A steel slide that tilts tool pots runs between two of these strips, one at each side. Heights count from the plate they lie on, widths from the slide's centre line.

- Slide: two wings, 48 mm across both, 8 mm thick and 80 mm long, their undersides at height 3.1. Above the wings the slide is 24 mm wide. It travels 49.7 mm at 100 mm/s and is put in from one end.
- Plate: 76 mm wide and flat over a length of 137 mm, with M6 threads 31 mm from the centre line and 100 mm apart. A 26 mm wide slot runs 47 mm in from one end.
- Load on the pair: 430 N away from the plate, and 49 N m that tips the slide lengthwise.
- Play: at most 0.2 mm in height.
- Monthly grease, some coolant mist.
- 1,200 a year, two in each magazine.

Slow, short strokes under grease suit a plain plastic guide. Acetal slides well on steel and takes up little water, so the small play lasts in coolant mist.

Each strip is 136 mm long, which covers the wing's 80 mm plus 49.7 of travel. Its groove is 8.2 mm high, open at both ends for the slide to enter, and overlaps the wing by 7 mm. The tipping load presses with 49,000 / (2 × 7 × 80² / 6) = 3.3 MPa at the wing's ends, and the lift adds 0.4.

The lip under the wing is only 3 mm thick because the plate backs it. The upper lip stands alone, so it has 4.8 mm: 3.7 MPa × 7 × 3.6 / (4.8² / 6) gives 24 MPa in bending.

Two Ø6.6 holes lie evenly about the middle, so the same strip, turned round, serves the other side. It is milled from acetal, the groove with a keyseat cutter.

CAD program (FreeCAD, mm):

```python
"""Guide strip. A wing of the slide runs in its groove."""

import FreeCAD as App
import Part
from FreeCAD import Vector

PLATE_HALF = 38
GUIDE_LIP = 3
GUIDE_H = 16
WING_HALF = 24
WING_T = 8
GUIDE_SCREWS = [Vector(x, 31, GUIDE_H) for x in (-50, 50)]

floor, roof = WING_HALF + 0.1, GUIDE_LIP + WING_T + 0.2

# sketched in y, out from the slide's centre line, and z, up from the plate
points = [(17, 0), (PLATE_HALF, 0), (PLATE_HALF, GUIDE_H), (17, GUIDE_H),
          (17, roof), (floor, roof), (floor, GUIDE_LIP), (17, GUIDE_LIP)]
profile = Part.makePolygon([Vector(-68, y, z) for y, z in points + points[:1]])
strip = Part.Face(profile).extrude(Vector(136, 0, 0))

for p in GUIDE_SCREWS:
    strip = strip.cut(Part.makeCylinder(6.6 / 2, GUIDE_H, p, Vector(0, 0, -1)))

result = strip
Part.show(result)
```
